Track for a small welding carriage is laid on the plate in sections and extended by hand. This cross-piece closes the front end of a section and receives the next one.

- It joins two rail feet, each 30 mm wide and 6 mm thick, whose inner edges are 138 mm apart.
- The next section's plate, 138 mm long between the rails and 5 mm thick, lies on top and laps 22 mm over it.
- Two 8 mm m6 dowels in that plate point down, 100 mm apart, centred between the rails and 12 mm in from the section's end. They reach 5 mm below the plate.
- The dowels must drop in without tools and keep the rails in line within 0.1 mm either way.
- The track lies outdoors and is walked on.
- 6,000 a year.

The tie is plain flat bar, so I saw it from 60 × 6 mm S235 to 138 mm and weld it between the feet. At 6 mm it lies flush with them. The next plate is as long as the tie, so its ends would ride on the weld beads; these are ground flush on top over the last 25 mm, and the plate rests flat. The 60 mm width gives a long butt weld at each foot against racking when someone lifts the track by its end.

Two holes of 8.15 mm, reamed to +0.03/0 and 100 mm apart, take the dowels. Holes only drilled, at 8.2 mm, would miss the 0.1 mm: a drill can cut 0.1 mm over size, and at 8.3 mm the rails shift by 0.15 mm. With the reamed holes they shift by 0.09 mm at most, and the dowels keep at least 0.13 mm of play to drop in by hand. Errors in spacing use up some of it, so the holes are held to 100 ±0.05 mm, and the same is asked of the plate's designer for the dowels: together 0.1 mm at worst. The reamed holes are plugged while the track is painted, because a coat of 0.06 mm on their walls would take 0.12 mm of that play; afterwards they are oiled against rust. A 1 mm countersink opens each mouth to 10.15 mm, so the dowels find their way in. The holes go right through, so dirt falls out when the track is lifted. Nearly 8 mm of steel remains between each hole and the end.

The part in FreeCAD (millimetres):

```python
"""End tie. The origin is its middle; +Y points to the section's end, 30 mm away, and +Z up."""

import FreeCAD as App
import Part
from FreeCAD import Vector

Z = Vector(0, 0, 1)
SIDES = (-1, 1)
GAUGE = 168
FOOT_WIDTH = 30
FOOT_THICK = 6
END_TIE_WIDTH = 60
TIE_LENGTH = GAUGE - FOOT_WIDTH
TRACK_PIN, TRACK_PIN_SPAN, TRACK_PIN_INSET = (8, 10), 100, 12  # dowels in the next section's plate: (diameter, length), distance apart, distance from the section's end


def bore(at, d, depth, lead):
    """A round cutter going down from at, with a 45 degree lead at its mouth."""
    r = d / 2
    corners = [(0, 0), (r + lead, 0), (r, lead), (r, depth), (0, depth), (0, 0)]
    profile = Part.makePolygon([at + Vector(u, 0, -v) for u, v in corners])
    return Part.Face(profile).revolve(at, Z, 360)


# +0.03/0, spaced within 0.05; plugged while the track is painted
END_TIE_BORES = [
    bore(
        Vector(s * TRACK_PIN_SPAN / 2, END_TIE_WIDTH / 2 - TRACK_PIN_INSET, FOOT_THICK / 2),
        TRACK_PIN[0] + 0.15,
        FOOT_THICK + 1,
        lead=1,
    )
    for s in SIDES
]

tie = Part.makeBox(
    TIE_LENGTH, END_TIE_WIDTH, FOOT_THICK,
    Vector(-TIE_LENGTH / 2, -END_TIE_WIDTH / 2, -FOOT_THICK / 2),
)
for cutter in END_TIE_BORES:
    tie = tie.cut(cutter)

result = tie
Part.show(result)
```
